The right bay of our cabinet's frame lies between posts 35 square that stand 665 apart. It needs a cross member at floor and roof level, both at the front and at the rear. I would like one piece for all four places, 160 a year.

Places count from the left post. The roof takes one M5 screw at 50, set 22.5 in from the frame's front face, and another 22.5 in from its rear face. The back sheet takes an M5 screw at 340, on the rear face at mid-height, at both levels. A door switch hangs under the upper front member on two M5 screws at 70.5 and 109.5, 17.5 behind the front face.

The cabinet weighs 1150 kg and is lifted by its top corners. Reckon with two of them carrying, and with slings that lean 30° from upright. It stands in a factory basement.

Four places with different screws could mean four drawings. One rail that carries every hole costs a few spare threads and saves three kinds of part, so all copies are drilled alike in one jig.

It is 35 × 35 × 3 square tube in S235, sawn to 665, welded between the posts and powder-coated with the frame. The outside matches the posts, so that roof and sheets lie flat.

There are five M5 threads: one in the rear wall, two in the top and two in the underside. The top pair sits side by side, 5 either side of the centre line, because the roof's screw lies behind the centre of the front rail and ahead of it on the rear one.

Leaning slings squeeze the top rails with at most 1150 × 9.81 / 2 × tan 30° = 3260 N. The top pair of holes leaves about 340 mm², so the squeeze alone causes 10 MPa.

The model, in FreeCAD:

```python
"""Right bay rail."""

import FreeCAD as App
import Part
from FreeCAD import Vector


def both(size):
    return (-size, size)


X, Y, Z = Vector(1, 0, 0), Vector(0, 1, 0), Vector(0, 0, 1)
WIDTH = 1950
TUBE, TUBE_WALL, TUBE_R = 35, 3, 4
HALF = TUBE / 2
RIGHT_X = WIDTH - TUBE
MID_POST_X = 1215  # left face
RIGHT_BAY = RIGHT_X - MID_POST_X - TUBE
MIDDLE_X = MID_POST_X + TUBE + RIGHT_BAY / 2
BACK_SCREW_X = 1590
ROOF_SCREW_X = 2 * WIDTH / 3
DOOR_SWITCH_X = 1340
DOOR_SWITCH_SCREWS = both(19.5)


def rounded_bar(length, width, radius):
    """A square bar along x, centred on the origin, with its long edges rounded."""
    bar = Part.makeBox(length, width, width, Vector(-length / 2, -width / 2, -width / 2))
    return bar.makeFillet(radius, [e for e in bar.Edges if e.BoundBox.XLength > length / 2])


def member_holes():
    """The holes of the rail, from its middle: point on a face, way in, diameter, depth. All its copies are drilled alike. Threads are drawn at their major diameter."""
    wall = TUBE_WALL + 1  # the M5 screws take only the wall's 3 mm of thread, which strips at over 7 kN
    holes = [(Vector(BACK_SCREW_X - MIDDLE_X, HALF, 0), -Y, 5, wall)]
    holes += [(Vector(ROOF_SCREW_X - MIDDLE_X, y, HALF), -Z, 5, wall) for y in both(5)]
    holes += [(Vector(DOOR_SWITCH_X + u - MIDDLE_X, 0, -HALF), Z, 5, wall) for u in DOOR_SWITCH_SCREWS]
    return holes


tube = rounded_bar(RIGHT_BAY, TUBE, TUBE_R).cut(
    rounded_bar(RIGHT_BAY, TUBE - 2 * TUBE_WALL, TUBE_R - TUBE_WALL)
)
result = tube.cut([Part.makeCylinder(d / 2, depth, point, way) for point, way, d, depth in member_holes()])
Part.show(result)
```
